We need the piece that holds both wheel motors and locates both line shafts in a pipe crawler's dry housing. 150 a year.

Datum: midway between the shafts, on the motors' mounting face; x points away from the motors, z up.
- Shafts: y ±11, z 0, each in a 698 bearing (19 x 6) ending at x 7, with 80 N of thrust toward the motors.
- Motors: y ±21.9, z -15.6; 26 mm across, 4.5 N m, 12 mm pilot, three M3 threads on a 21 mm circle, at any angle.
- Housing floor: z -29.5, with M4 threads at x -19 and -40 and a 4 mm dowel at x -12, all at y 0. Walls: y ±36.
- Gear cover: seats at x 7, with an M5 screw at y 0, z -21 and 3 mm dowels at y ±7, z -25.
- Cable tray: rests at z 11.5, M3 screw at x 3.5, y 0.

The gears mesh only if four bores keep their distances, so I mill plate and foot from one piece of aluminium and bore all four seats in one set-up.

The plate is 7 mm thick. That takes the 6 mm bearings and leaves a 1 mm shoulder on the motor side, where the thrust goes. The seats are 0.015 under the bearings' size, for a press fit.

The foot has to run back between the motors, where 17.8 mm is free. At 15 mm wide it clears each by 1.4. It is 48 mm long and 14 high, and takes both floor screws and the dowel.

I turn each motor so that one screw points straight away from its shaft. The other two then lie 16.5 mm from the shaft's centre, and their countersinks miss the bearing seat. A screw pointing at the shaft would land in it.

The plate is 70.6 mm wide, 0.7 clear of each wall, with its upper corners cut off.

The part in CadQuery (millimetres):

```python
"""Motor plate."""

import math
import cadquery as cq

MOUTH = 0.3
SUNK = 0.1
PRESS = 0.015
WAIST = 34
BELLY = 48
WALL = 12
FLOOR = -29.5
SHAFT_Y = 11
SPUR_M = 1
SPUR_Z = 19
MOTOR_ANGLE = 35
MOTOR_PILOT = 12
MOTOR_PCD = 21
MOTOR_Y = SHAFT_Y + SPUR_M * SPUR_Z * math.sin(math.radians(MOTOR_ANGLE))
MOTOR_Z = -SPUR_M * SPUR_Z * math.cos(math.radians(MOTOR_ANGLE))
PLATE_T = 7
PLATE_TOP = 11.5
PLATE_SHOULDER_D = 16
POST_SCREW = (0, -21)
POST_DOWELS = [(-7, -25), (7, -25)]
FOOT_T, FOOT_HALF, FOOT_L, FOOT_DOWEL, FOOT_REAMED, FOOT_SCREWS = 14, 7.5, 48, 12, 4.02, (19, 40)
B698 = (8, 19, 6)
PITCH = {2: 0.4, 2.5: 0.45, 3: 0.5, 4: 0.7, 5: 0.8, 8: 1.25}
CORE = {2: 1.6, 2.5: 2.05, 3: 2.5, 4: 3.3, 5: 4.2, 8: 6.8}
CLEAR = {2: 2.4, 2.5: 2.9, 3: 3.4, 4: 4.5, 5: 5.5}
POINT = math.tan(math.radians(20))  # a 140 degree drill's point


def plan(z):
    return cq.Workplane("XY", origin=(0, 0, z))


def end(x):
    """Takes (y, z) at this x, and faces +x."""
    return cq.Workplane("YZ", origin=(x, 0, 0))


def polar(r, angle, centre=(0, 0)):
    return centre[0] + r * math.cos(math.radians(angle)), centre[1] + r * math.sin(math.radians(angle))


def reamed(body, plane, points, d, depth=None):
    """Seats with a lead-in at the mouth."""
    return body.copyWorkplane(plane).pushPoints(points).cskHole(d, d + 2 * MOUTH, 90, depth)


def drilled(body, plane, points, d, depth):
    """Blind holes that end in the drill's point."""
    drill = (
        cq.Workplane("XZ")
        .polyline([(0, 0), (d / 2, 0), (d / 2, -depth), (0, -depth - d / 2 * POINT)])
        .close()
        .revolve(360, (0, 0, 0), (0, 1, 0))
        .val()
    )
    return body.cut(plane.pushPoints(points).eachpoint(lambda loc: drill.moved(loc), True))


def thread_depths(d, engaged):
    """How deep the tap and the drill go for a screw that reaches so far in."""
    return engaged + 1.6 * PITCH[d], engaged + 3.2 * PITCH[d]


def tapped(body, plane, points, d, engaged):
    tap, drill = thread_depths(d, engaged)
    body = drilled(body, plane, points, CORE[d], drill)
    return body.copyWorkplane(plane).pushPoints(points).hole(d, tap)


def dowelled(body, plane, points, d, depth):
    body = drilled(body, plane, points, d - 0.2, depth + 1)
    return reamed(body, plane, points, d - PRESS, depth)


def sunk(d):
    """Across the countersink for a screw of this size."""
    return 2.24 * d + 2 * SUNK


SHAFTS = [(-SHAFT_Y, 0), (SHAFT_Y, 0)]
MOTORS = [(-MOTOR_Y, MOTOR_Z), (MOTOR_Y, MOTOR_Z)]
MOTOR_TURNS = [-90 - MOTOR_ANGLE, -90 + MOTOR_ANGLE]  # from each line shaft to its motor
MOTOR_HOLES = [
    polar(MOTOR_PCD / 2, turn + a, motor) for motor, turn in zip(MOTORS, MOTOR_TURNS) for a in (0, 120, 240)
]
POST_GRIP = 6

wide, narrow = BELLY - WALL - 0.7, WAIST - WALL - 0.5
plate = (
    end(0)
    .polyline([(-wide, FLOOR), (wide, FLOOR), (wide, -2), (narrow, PLATE_TOP), (-narrow, PLATE_TOP), (-wide, -2)])
    .close()
    .extrude(PLATE_T)
    .edges("|X and (not <Z)")
    .fillet(4)
)

# A foot from x = 0 on the housing's floor, with a dowel hole and two screw holes.
foot = (
    plan(FLOOR)
    .center(-FOOT_L / 2, 0)
    .rect(FOOT_L, 2 * FOOT_HALF)
    .extrude(FOOT_T)
    .copyWorkplane(plan(FLOOR + FOOT_T))
    .pushPoints([(-x, 0) for x in FOOT_SCREWS])
    .hole(CLEAR[4])
)
foot = reamed(foot, cq.Workplane("YX", origin=(0, 0, FLOOR)), [(0, -FOOT_DOWEL)], FOOT_REAMED)

front = end(PLATE_T)
body = plate.union(foot)
body = body.copyWorkplane(front).pushPoints(SHAFTS).hole(PLATE_SHOULDER_D)
body = reamed(body, front, SHAFTS, B698[1] - PRESS, B698[2])
body = tapped(body, front, [POST_SCREW], 5, POST_GRIP)
body = dowelled(body, front, POST_DOWELS, 3, 5)
body = tapped(body, plan(PLATE_TOP), [(PLATE_T / 2, 0)], 3, 4)
body = body.copyWorkplane(front).pushPoints(MOTORS).hole(MOTOR_PILOT)
body = body.copyWorkplane(front).pushPoints(MOTOR_HOLES).cskHole(CLEAR[3], sunk(3), 90)

result = body
```
